One frame carries the whole drive of a prosthetic forearm; 20 a year. Datum: wrist centre, z toward the hand, y to the back.

Five servos (case 40.4 x 20 mm, ear holes on 49.5 x 10) face the back, ears at y = 3.5: two at z = -80, x = ±10.3; three at z = -141.5, x = 0 and ±20.6. Tendons leave their pulleys at y = 21.9 toward the hand and enter 2 mm sheaths with 3 mm end caps, which push back: at x = -15 (81 N) and 15 (128 N) above the upper row, and at x = -26 (66 N), 9 (81 N) and 26 (128 N) above the lower. These last three run on to the wrist past the upper row, and between z = -52 and -45 they lie at x = -20 and 20, y = 16.5, and at x = -3, y = 21.9.

The shell has M3 threads at y = -3.5, at x = ±29.5, z = -78 and x = ±36, z = -164. The cover's M3 screws come from the sides at y = 8, at z = -60 and -153, through pads whose inner faces lie at x = ±30.5 and ±40. Below z = -176 go a 65 x 56 mm computer in front, and a 48 x 68 mm board and two regulators behind; their leads cross over.

Sheaths push and servos pull, so one stiff piece should close that loop. The bed is a 7 mm PETG plate with pockets for the servos and two upright guides that seat the sheaths.

The lower guide takes 66 + 81 + 128 = 275 N, 18.4 mm above the plate: 5.1 N m. On its own, at 68.4 x 6 mm, it would see 12 MPa at the root, and across the printed layers. Two 3 mm webs brace it toward the elbow, and two 5 mm webs join it to the upper guide. Each sheath has a 3.3 mm seat, 3.5 deep, with a 1.5 mm eye for the tendon. The lower row's three sheaths pass the upper guide through 3.4 mm holes, which also let their caps through.

Side lugs hold M3 inserts for the cover, and four clearance holes take the shell's screws. Below, the plate thins to a 3 mm tray with posts for the boards. A 54 x 7 mm window lets plugged leads through.

It is filament-printed solid on its flat front, so guides, webs and posts all stand upward.

The model, in build123d:

```python
"""Servo bed. The servos' bed with its two tendon guides, running on into the tray for the boards. It is printed on its flat front."""

import math
from build123d import *

LEAD_IN = 0.3
SMALL_PILOT = 1.9
SMALL_BOSS = 5.5
LARGE_PILOT = 2.4
M3_CLEAR = 3.4
INSERT_D = 4
INSERT_HOLE = 6.5
INSERT_BOSS = 8
EYELET_D = 1.5
LINER_SEAT = 3.3
PANEL_Y = 39
BED_Y, BED_T, TRAY_T, TRAY_X, TRAY_TOP, TRAY_END, TRAY_RIB = 3.5, 7, 3, 35.5, -176, -245.5, 2
BED_FRONT = BED_Y - BED_T
ROW_Z, ROW_COUNT, SERVO_PITCH, SERVO_PLAY, LEAD_NOTCH = (-80, -141.5), (2, 3), 20.6, 0.5, (5, 2)
GUIDE_T, GUIDE_Z, GUIDE_X, GUIDE_CORNER, GUIDE_TOP, GUIDE_SEAT = (7, 6), (-45, -107.75), (25.5, 34.2), (8.5, 6), 25, 3.5
WEB_T, WEB_TOP = 3, 19  # two webs brace the lower guide against its three tendons
UPPER_WEB_TOP, UPPER_WEB_RAMP = 14.5, 9  # two more run from guide to guide beside the upper servos; they stay under the liners, and rise to the lower webs' height at their end
BED_EDGE = [(GUIDE_X[0], GUIDE_Z[0]), (30.5, -54.5), (30.5, -66), (34, -72), (40, -125), (40, -168), (TRAY_X, TRAY_TOP)]  # x, z
BED_SCREWS, COVER_SCREWS = [(29.5, -78), (36, -164)], [(30.5, -60), (40, -153)]  # x, z, on both sides
LUG = 9
SMALL_PULLEY_R, LARGE_PULLEY_R = 7.5, 9.5  # at the tendon's middle
GROOVE_Z = 18.4
TENDON_Y = BED_Y + GROOVE_Z
PASS_D = 3.4
DIGITS = {  # row, place in it, output at the top (1) or bottom (-1), pulley radius, side of the tendon, its liner's seat
    "thumb": (1, -1, -1, SMALL_PULLEY_R, -1, -26), "index": (0, -0.5, -1, LARGE_PULLEY_R, -1, -15), "middle": (1, 0, 1, LARGE_PULLEY_R, 1, 9),
    "ring": (0, 0.5, 1, SMALL_PULLEY_R, 1, 15), "little": (1, 1, -1, SMALL_PULLEY_R, 1, 26)}
LINER_KNEES = {  # between the seat and the wrist; the last stands just above the upper guide
    "thumb": [(-26, TENDON_Y, -82), (-20, 16.5, -58), (-20, 16.5, -38)], "index": [(-15, TENDON_Y, -38)],
    "middle": [(9, TENDON_Y, -91), (-3, TENDON_Y, -72), (-3, TENDON_Y, -38)],
    "ring": [(15, TENDON_Y, -38)], "little": [(26, TENDON_Y, -82), (20, 16.5, -58), (20, 16.5, -38)]}
POST_TOP = 4.6
WIRE_WINDOW = (54, 7)
WIRE_WINDOW_Z = -173
COMPUTER_HOLES = (49, 58)
COMPUTER_Z = -213
CARRIER_HOLES = (41, 61)
CARRIER_AT = (11.5, -211)
REGULATOR_X, REGULATOR_EDGE = -25, 2.5
SERVO_REGULATOR, COMPUTER_REGULATOR = (20, 40, -198.5), (18, 20, -234)  # width, length, z
HOBBY_SERVO_CL = 40.4  # case length
HOBBY_SERVO_W = 20  # case width
HOBBY_SERVO_HX = 49.5  # pitch of the ear holes along the case
HOBBY_SERVO_HY = 10  # pitch of the ear holes across the case; 0 if one hole an ear
HOBBY_SERVO_AX = 10.1  # output's axis from the nearer end of the case
SPACER_SLEEVE_L = 3  # length
FAR = 300


def spot(frame, *point):
    """A point of a frame, in the frame that it stands in."""
    return (frame * Pos(*point)).position


def facing(point, direction):
    """A place at a point, with its z along a direction."""
    return Location(Plane(point, z_dir=direction))


def both_sides(points):
    return [(side * x, *rest) for x, *rest in points for side in (-1, 1)]


def corners(pattern):
    return [(sx * pattern[0] / 2, sy * pattern[1] / 2) for sx in (-1, 1) for sy in (-1, 1)]


def block(x=(-FAR, FAR), y=(-FAR, FAR), z=(-FAR, FAR)):
    """A box between two values on each axis."""
    return Solid.make_box(x[1] - x[0], y[1] - y[0], z[1] - z[0], Plane((x[0], y[0], z[0])))


def rod(start, direction, d, length):
    return Solid.make_cylinder(d / 2, length, Plane(start, z_dir=direction))


def bore(mouth, direction, d, depth, lead_in=LEAD_IN):
    """The room of a hole with a chamfered mouth."""
    r = d / 2
    rim = [(0, 0, 0), (r + lead_in, 0, 0), (r, 0, lead_in), (r, 0, depth), (0, 0, depth)]
    return facing(mouth, direction) * Solid.revolve(Face(Wire.make_polygon(rim)), 360, Axis.Z)


def side_prism(outline, y0, y1):
    """An outline in x and z, drawn out along y, on both sides of the arm."""
    return [Solid.extrude(Face(Wire.make_polygon([(side * x, y0, z) for x, z in outline])), (0, y1 - y0, 0)) for side in (-1, 1)]


def on_lug(x, z, out=0):
    """A place of a cover screw, with z pointing outward."""
    side = math.copysign(1, x)
    return facing((x + side * out, BED_Y + LUG / 2, z), (side, 0, 0))


def on_panel(x, z, y=PANEL_Y):
    """A place that faces the back: its x runs to the thumb and its y to the wrist."""
    return Location(Plane((x, y, z), x_dir=(-1, 0, 0), z_dir=(0, 1, 0)))


def servo(digit):
    """A servo's place: its output's axis, on the bed."""
    in_row, place, end = DIGITS[digit][:3]
    return Location(Plane((place * SERVO_PITCH, BED_Y, ROW_Z[in_row] + end * (HOBBY_SERVO_CL / 2 - HOBBY_SERVO_AX)), x_dir=(0, 0, end), z_dir=(0, 1, 0)))


def regulator_holes(regulator):
    width, length, _ = regulator
    return [(side * (width / 2 - REGULATOR_EDGE), side * (length / 2 - REGULATOR_EDGE)) for side in (-1, 1)]


EAR_HOLES = [(x + HOBBY_SERVO_AX - HOBBY_SERVO_CL / 2, y) for x, y in corners((HOBBY_SERVO_HX, HOBBY_SERVO_HY))]
CARRIER = on_panel(*CARRIER_AT, POST_TOP)
REGULATORS = {regulator: on_panel(REGULATOR_X, regulator[2], POST_TOP) for regulator in (SERVO_REGULATOR, COMPUTER_REGULATOR)}
BOARD_POSTS = [CARRIER * Pos(*at) for at in corners(CARRIER_HOLES)] + [place * Pos(*at) for regulator, place in REGULATORS.items() for at in regulator_holes(regulator)]
COMPUTER = Pos(0, BED_FRONT - SPACER_SLEEVE_L, COMPUTER_Z) * Rot(90, 0, 0)

edge = BED_EDGE + [(TRAY_X, TRAY_END + TRAY_T), (TRAY_X - TRAY_T, TRAY_END)]
tray_back, post_h = BED_FRONT + TRAY_T, POST_TOP - BED_FRONT
with BuildPart() as bed:
    with BuildSketch(Plane.XZ.offset(-BED_FRONT)):
        Polygon(*edge[::-1], *[(-x, z) for x, z in edge], align=None)
        for z, count in zip(ROW_Z, ROW_COUNT):
            with Locations((0, z)):
                Rectangle((count - 1) * SERVO_PITCH + HOBBY_SERVO_W + SERVO_PLAY, HOBBY_SERVO_CL + SERVO_PLAY, mode=Mode.SUBTRACT)
        for digit in DIGITS:
            x, _, z = spot(servo(digit), HOBBY_SERVO_AX, 0, 0)
            with Locations((x, z)):
                Rectangle(LEAD_NOTCH[0], 2 * LEAD_NOTCH[1], mode=Mode.SUBTRACT)
        with Locations((0, WIRE_WINDOW_Z)):
            SlotOverall(*WIRE_WINDOW, mode=Mode.SUBTRACT)
    extrude(amount=-BED_T)
    add(block((TRAY_RIB - TRAY_X, TRAY_X - TRAY_RIB), (tray_back, BED_Y), (TRAY_END, TRAY_TOP - TRAY_RIB)), mode=Mode.SUBTRACT)
    for top, half, thick, corner in zip(GUIDE_Z, GUIDE_X, GUIDE_T, GUIDE_CORNER):
        with BuildSketch(Plane.XY.offset(top)) as guide:
            with Locations((0, (BED_Y + GUIDE_TOP) / 2)):
                Rectangle(2 * half, GUIDE_TOP - BED_Y)
            chamfer(guide.vertices().group_by(Axis.Y)[-1], corner)
        extrude(amount=-thick)
    web_x, web_end = GUIDE_X[1], COVER_SCREWS[1][1] + LUG / 2
    add(side_prism([(web_x - WEB_T, GUIDE_Z[1]), (web_x - WEB_T, web_end), (web_x, web_end), (web_x, GUIDE_Z[1])], BED_Y, WEB_TOP))
    web_x, web_start = (SERVO_PITCH + HOBBY_SERVO_W + SERVO_PLAY) / 2, GUIDE_Z[0] - GUIDE_T[0]
    with BuildSketch(*[Plane.YZ.offset(x) for x in (web_x, -GUIDE_X[0])]):
        Polygon((BED_Y, web_start), (BED_Y, GUIDE_Z[1]), (WEB_TOP, GUIDE_Z[1]), (UPPER_WEB_TOP, GUIDE_Z[1] + UPPER_WEB_RAMP), (UPPER_WEB_TOP, web_start), align=None)
    extrude(amount=GUIDE_X[0] - web_x)
    for digit, (in_row, *_, x) in DIGITS.items():
        add(bore((x, TENDON_Y, GUIDE_Z[in_row]), (0, 0, -1), LINER_SEAT, GUIDE_SEAT), mode=Mode.SUBTRACT)
        add(bore((x, TENDON_Y, GUIDE_Z[in_row] - GUIDE_T[in_row]), (0, 0, 1), EYELET_D, GUIDE_T[in_row], 0.5), mode=Mode.SUBTRACT)
        if in_row:
            add(bore((*LINER_KNEES[digit][-1][:2], GUIDE_Z[0] - GUIDE_T[0]), (0, 0, 1), PASS_D, GUIDE_T[0]), mode=Mode.SUBTRACT)
        add([servo(digit) * bore((*at, 0), (0, 0, -1), LARGE_PILOT, BED_T) for at in EAR_HOLES], mode=Mode.SUBTRACT)
    for x, z in COVER_SCREWS:
        add(side_prism([(x - INSERT_BOSS, z - LUG / 2), (x, z - LUG / 2), (x, z + LUG / 2), (x - INSERT_BOSS, z + LUG / 2)], BED_Y, BED_Y + LUG))
    add([on_lug(x, z) * rod((0, 0, 0), (0, 0, -1), INSERT_D, INSERT_HOLE) for x, z in both_sides(COVER_SCREWS)], mode=Mode.SUBTRACT)
    add([bore((x, BED_Y, z), (0, -1, 0), M3_CLEAR, BED_T) for x, z in both_sides(BED_SCREWS)], mode=Mode.SUBTRACT)
    add([post * rod((0, 0, 0), (0, 0, -1), SMALL_BOSS, post_h - 1) for post in BOARD_POSTS])
    add([COMPUTER * rod((*at, -SPACER_SLEEVE_L), (0, 0, -1), SMALL_BOSS, SMALL_BOSS) for at in corners(COMPUTER_HOLES)])
    add([post * bore((0, 0, 0), (0, 0, -1), SMALL_PILOT, post_h - 1.5) for post in BOARD_POSTS], mode=Mode.SUBTRACT)
    add([COMPUTER * bore((*at, -SPACER_SLEEVE_L), (0, 0, -1), SMALL_PILOT, SMALL_BOSS) for at in corners(COMPUTER_HOLES)], mode=Mode.SUBTRACT)

result = bed.part
```
